This is the bottom of the robot's sealed tub. Take the middle axle as zero.

- The nose plate's inner face is 694 mm ahead and the tail plate's 790 mm behind.
- Two upright walls stand on the floor, 306 mm apart over their outsides and 287 mm inside. Their lower edges run level to 726 mm behind zero, then rise at 40 degrees so that the tail clears stairs.
- Two batteries of 43 kg, each 173 mm wide and 341 mm long, stand on the middle line between 457 mm ahead and 231 mm behind.
- A service hatch closes from below, centred 440 mm behind. Its gasket is open 370 mm lengthwise by 135 mm across, and its eight M5 screws stand at ±65.3 and ±196 mm lengthwise, ±78.5 mm across.

It gets wet and scraped. The walls, nose and tail must join it watertight. We need 12 a year.

The floor has to seal to four neighbours, carry the batteries and follow the walls' kink. One sheet bent once does that without a seam at the heel, where stairs strike. So it is laser-cut from 6.35 mm 5052 aluminium, which bends and welds well, and folded up 40 degrees with a 10 mm inside radius, so that its upper face follows the walls' edges from 726 mm on.

A 43 kg battery on a 287 mm span bends the plate to only about 9 MPa. The thickness is there for scrapes, and to hold threads: the hatch's eight M5 screws go straight into the plate, so nothing stands up inside.

The blank is 306 mm wide, flush with the walls' outsides, which leaves the weld on an open outer edge. The hatch opening matches its gasket, 370 × 135 mm, with 12 mm corner radii. It lies wholly behind the batteries.

The model, in CadQuery:

```python
"""Floor."""

import math
import cadquery as cq

T5 = 4.76
T6 = 6.35
BEND_R = 10
NOSE_Y = -705
TAIL_Y = 796
TUB_W = 306
HEEL_Y, DEPARTURE = 728, 40  # behind this the floor rises, so that the tail clears ramps and stairs
FRONT_Y = NOSE_Y + T5 + T6
BACK_Y = TAIL_Y - T6
HATCH = (370, 135)
HATCH_RIM = 22
HATCH_Y = 440
HATCH_SCREWS = [(k * (HATCH[0] + HATCH_RIM) / 6, s * (HATCH[1] + HATCH_RIM) / 2) for k in (-3, -1, 1, 3) for s in (-1, 1)]


def sin(angle):
    return math.sin(math.radians(angle))


def cos(angle):
    return math.cos(math.radians(angle))


def tan(angle):
    return math.tan(math.radians(angle))


# Its x runs toward the tail.
rise = (BACK_Y - HEEL_Y) * tan(DEPARTURE)
inner_x = HEEL_Y - T6 * tan(DEPARTURE / 2)

floor = (
    cq.Workplane("XZ")
    .polyline([
        (FRONT_Y, 0),
        (HEEL_Y, 0),
        (BACK_Y, rise),
        (BACK_Y - T6 * sin(DEPARTURE), rise + T6 * cos(DEPARTURE)),
        (inner_x, T6),
        (FRONT_Y, T6),
    ])
    .close()
    .extrude(TUB_W / 2, both=True)
)
floor = floor.edges(cq.selectors.NearestToPointSelector((HEEL_Y, 0, 0))).fillet(BEND_R + T6)
floor = floor.edges(cq.selectors.NearestToPointSelector((inner_x, 0, T6))).fillet(BEND_R)

hatch = (
    cq.Workplane("XY", origin=(HATCH_Y, 0, 0))
    .rect(*HATCH)
    .extrude(T6)
    .edges("|Z")
    .fillet(12)
)
screws = (
    cq.Workplane("XY", origin=(HATCH_Y, 0, 0))
    .pushPoints(HATCH_SCREWS)
    .circle(5 / 2)
    .extrude(T6)
)

result = floor.cut(hatch).cut(screws)
```
